Behind a pallet damper's moving stop a gap opens and shuts by 24 mm. Fingers must not get into it from either side.

Distances are from the conveyor's side face, heights from the flat bracket that this piece stands on, which is 60 mm wide.

- Stop: 54 mm wide, from 15 to 46 mm high. Its flange moves between 22 and 56 mm out.
- Damper's housing: starts 56 mm out.
- Conveyor's side guide: reaches 7 mm out, from 1 to 18 mm high. A foot on it, 40 mm wide and centred, reaches 12 mm out.
- Bracket: two M4 threads 35 mm out, 30 mm apart.
- The top stays open for the stop's tongue; other guarding covers it.
- Load: a knock by hand. Indoors.
- Volume: 600 a year.

Two side walls and a base to screw down make a channel. Extruded 6063-T6 channel of 60 × 45 × 2 mm fits the bracket's width and needs no bending; it is sawn to 55 mm, milled at one end, drilled and anodised.

Inside it is 56 mm wide, so the stop passes with 1 mm at each side. The walls rise to 45 mm, beside the tongue. They end 1 mm before the housing, too narrow a slit for a finger.

At the conveyor end a step 8 mm long and 19 mm high clears the side guide by 1 mm. The base has a further notch, 42 mm wide and 13 mm long from the end, around the foot.

Two 4.5 mm holes meet the bracket's threads. The screws go in from above before the damper is mounted, and lie well below the stop's flange.

The part in CadQuery (millimetres):

```python
"""Guard."""

import cadquery as cq

EDGE = 0.5  # added to the holes' diameter at their broken upper edges
M4_CLEAR = 4.5
GUARD_HOLE_AT, GUARD_HOLES = 35, 30  # from the conveyor, and across; shared with the bracket
GUARD_W, GUARD_H, GUARD_L, GUARD_T = 60, 45, 55, 2
STEP_L, STEP_H = 8, 19
NOTCH_W, NOTCH_L = 42, 13
GUARD_THREADS = [(-GUARD_HOLE_AT, side * GUARD_HOLES / 2) for side in (-1, 1)]

CENTERED = (True, False, False)

guard = (
    cq.Workplane("XY")
    .box(GUARD_W, GUARD_L, GUARD_H, centered=CENTERED)
    .cut(
        cq.Workplane("XY", origin=(0, 0, GUARD_T))
        .box(GUARD_W - 2 * GUARD_T, GUARD_L, GUARD_H, centered=CENTERED)
    )
    # step and notch clear the conveyor's side guide
    .cut(cq.Workplane("XY").box(GUARD_W, STEP_L, STEP_H, centered=CENTERED))
    .cut(cq.Workplane("XY").box(NOTCH_W, NOTCH_L, GUARD_T, centered=CENTERED))
    .copyWorkplane(cq.Workplane("XY", origin=(0, 0, GUARD_T)))
    .pushPoints([(across, -along) for along, across in GUARD_THREADS])
    .cskHole(M4_CLEAR, M4_CLEAR + EDGE, 90)
)

result = guard
```
